Design the underside of a small quadcopter. Datum: the floor under its middle, tail toward +y, mm.

- Frame edge: runs from the chest at y -51 to the tail; z 14.4 from y -46 to 17, otherwise 16.4; half-width about 22, and 32 at the rear shoulders.
- Pivot posts, 6.4 across, hang at (±24.4, 35.4) to z 15.2 and take 1.7 screws. Rear arms turn on them over 11 mm shims resting at z 16.4; each foot lifts with 10 N, 77 out.
- Screw bosses end at (±12.5, -43.5), z 16.6.
- Spring leaves, 7.1 inboard of the posts, have their lower edges at z 17.
- The battery, 29.6 wide, slides out at the tail (y 55) on z 14. Its hooks drop 0.85 at |x| 6.5 to 9, y 46 to 49, and a thumb lifts them from below. Between them its grip ribs and pull lip drop up to 1.7, at |x| up to 4.7, y 46.9 to 52.2, and slide out with it. Its edge beyond x 11.8 is cut back 1.7 high, to allow one way in.
- A camera with a 7 mm square lens holder looks down at (0, -28).
- A screwdriver passes at (±5, 41.5).

The battery needs cooling air. 50,000 a year.

Two jobs carry load here: propping the rear pivots and holding the battery. I choose PC-ABS, moulded, with a 1.1 mm floor that opens straight up and down.

A boss rises under each post to z 16.4. It carries the shim, and a socket 1.2 mm deep steadies the post's free end. The screw's well runs up through a pad below it. Short ribs keep the spring leaves in.

For the battery I cut two windows with at least 0.3 mm of play round the hooks, and a thumb recess 10.4 mm wide between them. A rail 1.4 mm high at x = 12.1 runs in the battery's cut-back edge and blocks it if it is turned over. Side ribs guide it in.

The camera sits in a square collar inside a bump with a 5 mm window. Five slots of 1.6 x 10 mm on each side let air in. The end of the rear slot is the weak place under a landing load, so I want that tested.

The model, in CadQuery:

```python
"""Belly cover."""

import math
import cadquery as cq

DRAFT = 0.8
WALL = 1.2
RIB = 1.0
CLEAR = 1.9
HEAD_ROOM = 3.6
SPAN = 294
ROTOR_R = 59
MOTOR_X, MOTOR_Y = SPAN / 2 - ROTOR_R, 79
ARM_L = 77  # pivot to motor, along the beam
REAR_SWEEP, REAR_OFFSET, REAR_Z = 32, 3.3, 13.1
ROOT_LOW = 3.6
JOURNAL_D, JOURNAL_PLAY, SPIGOT_L = 6.5, 0.1, 1.2  # of the pivot post, greased; its free end is a spigot, which the cover's socket steadies
TIP_ROUND = 0.6
SHIM_D, SHIM_T = 11, 0.3
LEAF_BACK = 7.1  # from the pivot to the leaf's back
LEAF_Z = 3.9
MID_Z = 31.7  # the hull's widest line, and the top of the rear shoulders
HULL_HALF, HULL_WIDEST_Y, HULL_R = 21.8, -20, 575
CHEST_Y, CHEST_CORNER, CHEST_ROUND = -51.3, 4, 3.5
TAIL_Y, TAIL_R = 55, 116
BELLY_Z, FLOOR_Z, BELLY_SEAM = 12.9, 14.0, 14.4
SKIN = 1.45  # from the hull's widest line to the inside of the frame's rims
HAUNCH_FRONT, HAUNCH_CORNER, HAUNCH_REAR_X = (13, 19.8), (31.9, 26.3), 27.7
HAUNCH_ROUND, HAUNCH_SEAM = 4.6, 27.7
REAR_LIP = REAR_Z + ROOT_LOW - SHIM_T
BUMP_Y, BUMP_HALF, BUMP_Z, BUMP_ROUND = (-36.2, -12.9), 9, 8.9, 1.2
PLATE_Y, PLATE_HALF, PLATE_Z = (-48, -41.9), 9, 11.8
PAD_TOP, PAD_TIP, PAD_W, PAD_Z = (28.2, 44), (29.2, 39.2), 7.6, 4.3
VENTS, VENT = [(12.6, -28), (15.6, -28), (17.3, -12), (17.3, 1), (17.3, 14)], (1.6, 10)  # ahead of the battery and beside it
TAIL_SCREW = (5, 41.5)
BELLY_SCREW, BELLY_JOINT_Z = (12.5, -43.5), 16.6
LEAD_IN = 0.2
PACK_HALF = 14.8
PACK_FRONT = -22
PACK_TOP = 30.2
BAY_PLAY = 0.25
KEY_X, KEY_H, KEY_FROM = 12.1, 1.4, 45  # a rail in the bay's mouth runs in a rebate along one edge of the pack, so it goes in one way only
LATCH_HALF = 9
BARB_X = (6.5, LATCH_HALF)
BARB_Y = 49
BARB_PLAY = 0.3
THUMB_HALF = 5.2
THUMB_Y = 44
FLOW_Y, FLOW_HOLDER = -28, 7


def polar(r, angle, x=0, y=0):
    return x + r * math.cos(math.radians(angle)), y + r * math.sin(math.radians(angle))


def turned(point, angle):
    return polar(point[0], angle, *polar(point[1], angle + 90))


def about(middle, size):
    return middle - size / 2, middle + size / 2


def oblong(x, y, r=0, by=0):
    """A rectangle's wire, inset by a distance, with its corners rounded."""
    (x0, x1), (y0, y1) = (x[0] + by, x[1] - by), (y[0] + by, y[1] - by)
    wire = cq.Wire.makePolygon([(x0, y0, 0), (x1, y0, 0), (x1, y1, 0), (x0, y1, 0)], close=True)
    return wire.fillet2D(r - by, wire.Vertices()) if r else wire


def prism(plan, root, tip, by=0, draft=DRAFT, true_at=None):
    """A plan, inset by a distance, carried from the height root to the height tip. It narrows toward the tip by the draft, and has its own size at the root, or at true_at."""
    neutral = root if true_at is None else true_at
    slope = math.copysign(1, tip - root) * math.tan(math.radians(draft))
    sections = [plan(by + slope * (z - neutral)).moved(cq.Location((0, 0, z))) for z in (root, tip)]
    return cq.Workplane(obj=cq.Solid.makeLoft(sections, True))


def post(at, d, root, tip, draft=DRAFT):
    """A round boss or core pin, d across at its tip."""
    height = abs(tip - root)
    root_r = d / 2 + height * math.tan(math.radians(draft))
    return cq.Workplane(obj=cq.Solid.makeCone(root_r, d / 2, height, cq.Vector(*at, root), cq.Vector(0, 0, tip - root)))


def drill(at, d, low, high):
    return cq.Workplane(origin=(*at, low)).circle(d / 2).extrude(high - low)


def rib(x, y, root, tip, r=0, draft=DRAFT, true_at=None):
    """A straight rib or pocket, of these sizes at its tip, or at true_at."""
    return prism(lambda by: oblong(x, y, r, by), root, tip, draft=draft, true_at=tip if true_at is None else true_at)


def block(x, y, z):
    return cq.Workplane(origin=(x[0], y[0], z[0])).box(x[1] - x[0], y[1] - y[0], z[1] - z[0], centered=False)


def counterbore(at, mouth, seat):
    return post(at, HEAD_ROOM, mouth - 0.1, seat).union(drill(at, CLEAR, mouth, seat + WALL + 0.1))


def hull_half(y):
    return HULL_HALF - (y - HULL_WIDEST_Y) ** 2 / (2 * HULL_R)


def tail_y(x):
    return TAIL_Y - x * x / (2 * TAIL_R)


def hull_plan(by):
    y = tail_y(hull_half(TAIL_Y))
    x = hull_half(y)
    wire = (
        cq.Workplane()
        .moveTo(hull_half(CHEST_Y), CHEST_Y)
        .threePointArc((hull_half(0), 0), (x, y))
        .threePointArc((0, TAIL_Y), (-x, y))
        .threePointArc((-hull_half(0), 0), (-hull_half(CHEST_Y), CHEST_Y))
        .close()
        .val()
    )
    face = cq.Face.makeFromWires(wire)
    corners = [v for v in face.Vertices() if v.Y < CHEST_Y + 1]
    return face.fillet2D(CHEST_CORNER, corners).outerWire().offset2D(-by, "intersection")[0]


def haunch_plan(by):
    """Both rear shoulders; they end a little short of the tail."""
    short = 0.25
    x, y = HAUNCH_REAR_X, tail_y(HAUNCH_REAR_X) - short
    wire = (
        cq.Workplane()
        .moveTo(*HAUNCH_FRONT)
        .lineTo(*HAUNCH_CORNER)
        .lineTo(x, y)
        .threePointArc((0, TAIL_Y - short), (-x, y))
        .lineTo(-HAUNCH_CORNER[0], HAUNCH_CORNER[1])
        .lineTo(-HAUNCH_FRONT[0], HAUNCH_FRONT[1])
        .close()
        .val()
    )
    face = cq.Face.makeFromWires(wire)
    corners = [v for v in face.Vertices() if abs(v.X) > HULL_HALF]
    return face.fillet2D(HAUNCH_ROUND, corners).outerWire().offset2D(-by, "intersection")[0]


def below_seam():
    """All that lies under the seam between frame and belly cover."""
    low, high = BELLY_SEAM, REAR_LIP
    front, rear = CHEST_Y + CHEST_ROUND, HAUNCH_FRONT[1]
    points = [(-130, high), (front - 1, high), (front + 2, low), (rear - 3, low), (rear, high), (110, high), (110, -30), (-130, -30)]
    return cq.Workplane("YZ").polyline(points).close().extrude(80, both=True)


def chest_round(wall=0):
    """All but the rounded lower edge of the chest."""
    body = block((-40, 40), (CHEST_Y - 0.2 + wall, 70), (BELLY_Z - 0.2 + wall, 40))
    return body.edges("|X and <Y and <Z").fillet(CHEST_ROUND + 0.8 - wall)


# where the rear arm of the left side turns
arm_x, arm_y = turned((ARM_L, REAR_OFFSET), REAR_SWEEP)
rear = (MOTOR_X - arm_x, MOTOR_Y - arm_y)


def belly_pad():
    sections = [
        oblong(about(rear[0], w), y, 1.5).moved(cq.Location((0, 0, z)))
        for w, y, z in ((PAD_W, (PAD_TOP[0], PAD_TOP[1] + 0.4), BELLY_Z + 0.6), (PAD_W - 1.2, PAD_TIP, PAD_Z))
    ]
    return cq.Workplane(obj=cq.Solid.makeLoft(sections, True)).faces("<Z").edges().fillet(TIP_ROUND)


def belly_form():
    """The cover's outer body, with its two pads, the bump of the flow camera and the plate under the chest."""
    bevel = 0.7
    bump = rib(about(0, 2 * BUMP_HALF), BUMP_Y, BELLY_Z + 0.3, BUMP_Z, 3.5, 24, BELLY_Z - 1)
    return (
        prism(hull_plan, 20, BELLY_Z + bevel, true_at=MID_Z)
        .union(prism(haunch_plan, 20, BELLY_Z + bevel, 0.25, true_at=HAUNCH_SEAM))
        .union(prism(hull_plan, BELLY_Z + bevel, BELLY_Z, 0.3, 45))
        .union(prism(haunch_plan, BELLY_Z + bevel, BELLY_Z, 0.5, 45))
        .intersect(chest_round().intersect(below_seam()))
        .union(belly_pad().mirror("YZ", union=True))
        .union(bump.faces("<Z").edges().fillet(BUMP_ROUND))
        .union(rib(about(0, 2 * PLATE_HALF), PLATE_Y, BELLY_Z + 0.6, PLATE_Z, 1.5, 10, BELLY_Z))
    )


# what stands on the floor on one side
left = post(rear, SHIM_D - 0.6, FLOOR_Z - 0.5, REAR_LIP).union(post(BELLY_SCREW, HEAD_ROOM + 2.1, FLOOR_Z - 0.5, BELLY_JOINT_Z))
for v in (-5.5, 5.5):  # keep the detent leaf in
    left = left.union(rib((rear[0] - LEAF_BACK - 0.4, rear[0] - LEAF_BACK + 1.6), about(rear[1] + v, WALL), FLOOR_Z - 0.5, REAR_Z + LEAF_Z - 0.1))
left = left.union(rib((PACK_HALF + 0.05, PACK_HALF + 0.05 + RIB), (PACK_FRONT, 24), FLOOR_Z - 0.5, REAR_LIP - 0.3))  # guides the battery
low = FLOOR_Z - 0.1
left = left.union(
    prism(haunch_plan, low, REAR_LIP, 1.2).intersect(rib((rear[0], 40), about(rear[1], JOURNAL_D + 1), low, REAR_LIP, true_at=low))
)
rim = prism(hull_plan, low, REAR_LIP, SKIN + 0.08).cut(prism(hull_plan, low, REAR_LIP, SKIN + 1.3, -DRAFT))
for y in (-34, -12, 8):  # locate the cover in the frame
    left = left.union(rim.intersect(rib((0, 30), about(y, 5), low, REAR_LIP, true_at=low)))

# holes of one side
spigot_d = JOURNAL_D - JOURNAL_PLAY - 0.08
holes = (
    counterbore(rear, PAD_Z, REAR_LIP - SPIGOT_L - WALL)
    .union(counterbore(BELLY_SCREW, PAD_Z, BELLY_JOINT_Z - WALL))
    # takes a spigot from above, with 0.05 of play and a lead-in
    .union(post(rear, spigot_d + 0.05, REAR_LIP + 0.1, REAR_LIP - SPIGOT_L))
    .union(post(rear, spigot_d, REAR_LIP + 0.1, REAR_LIP - LEAD_IN, 45))
)
for y, z in (((30.4, 32.4), PAD_Z + 1.5), ((38.4, 40.2), PAD_Z + 5.5)):  # the pad is cored, through a slot in its boss
    holes = holes.union(rib(about(rear[0], 3.6), y, REAR_LIP + 0.1, z))
holes = holes.union(
    rib(about(rear[0], 4), about(rear[1], SHIM_D + 1), REAR_LIP + 0.1, FLOOR_Z)
    .cut(block(about(rear[0], 6), about(rear[1], HEAD_ROOM + 2.1), (0, REAR_LIP - SPIGOT_L)))
)
vents = cq.Workplane(origin=(0, 0, BELLY_Z - 1)).pushPoints(VENTS).rect(*VENT).extrude(FLOOR_Z - BELLY_Z + 2).edges("|Z").fillet(0.7)
holes = holes.union(vents)
holes = holes.union(drill(TAIL_SCREW, HEAD_ROOM + 0.2, BELLY_Z - 1, FLOOR_Z + 1))  # the driver reaches the shell's tail screw through the empty bay

room = (
    prism(hull_plan, 18, FLOOR_Z, 1.6, true_at=FLOOR_Z)
    .union(prism(haunch_plan, 18, FLOOR_Z, 1.7, true_at=FLOOR_Z))
    .intersect(chest_round(1.15))
)
bay = rib(about(0, 2 * (PACK_HALF + BAY_PLAY)), (40, 70), FLOOR_Z, 20, true_at=PACK_TOP)
bump_room = rib(about(0, 2 * BUMP_HALF - 2.6), (BUMP_Y[0] + 1.3, BUMP_Y[1] - 1.3), FLOOR_Z + 0.2, BUMP_Z + WALL, 2.3, 24, BELLY_Z - 1)
cover = (
    belly_form()
    .cut(room)
    .cut(bay)
    .cut(bump_room)
    .union(left.mirror("YZ", union=True))
    .cut(holes.mirror("YZ", union=True))
)

# seat of the flow camera
collar = [about(0, FLOW_HOLDER + 0.2), about(FLOW_Y, FLOW_HOLDER + 0.2)]
seat = block(*((a - RIB, b + RIB) for a, b in collar), (BUMP_Z + 0.5, BUMP_Z + 3.2)).cut(block(*collar, (BUMP_Z + WALL, 20)))
cover = cover.union(seat).cut(drill((0, FLOW_Y), 5, BUMP_Z - 1, BUMP_Z + 2))

# the battery's barbs drop in here
barbs = block((BARB_X[0] - BARB_PLAY, BARB_X[1] + BARB_PLAY), (BARB_Y - 3.4, BARB_Y + BARB_PLAY), (BELLY_Z - 1, FLOOR_Z + 1))
cover = cover.cut(barbs.mirror("YZ", union=True))

# room for the thumb
thumb = block((-THUMB_HALF, THUMB_HALF), (THUMB_Y, 60), (BELLY_Z - 1, FLOOR_Z + 1)).edges("|Z").fillet(2)
cover = cover.cut(thumb)

# keys the battery
cover = cover.union(rib((KEY_X, KEY_X + WALL), (KEY_FROM, tail_y(KEY_X + WALL) - 0.7), FLOOR_Z - 0.5, FLOOR_Z + KEY_H))

result = cover
```
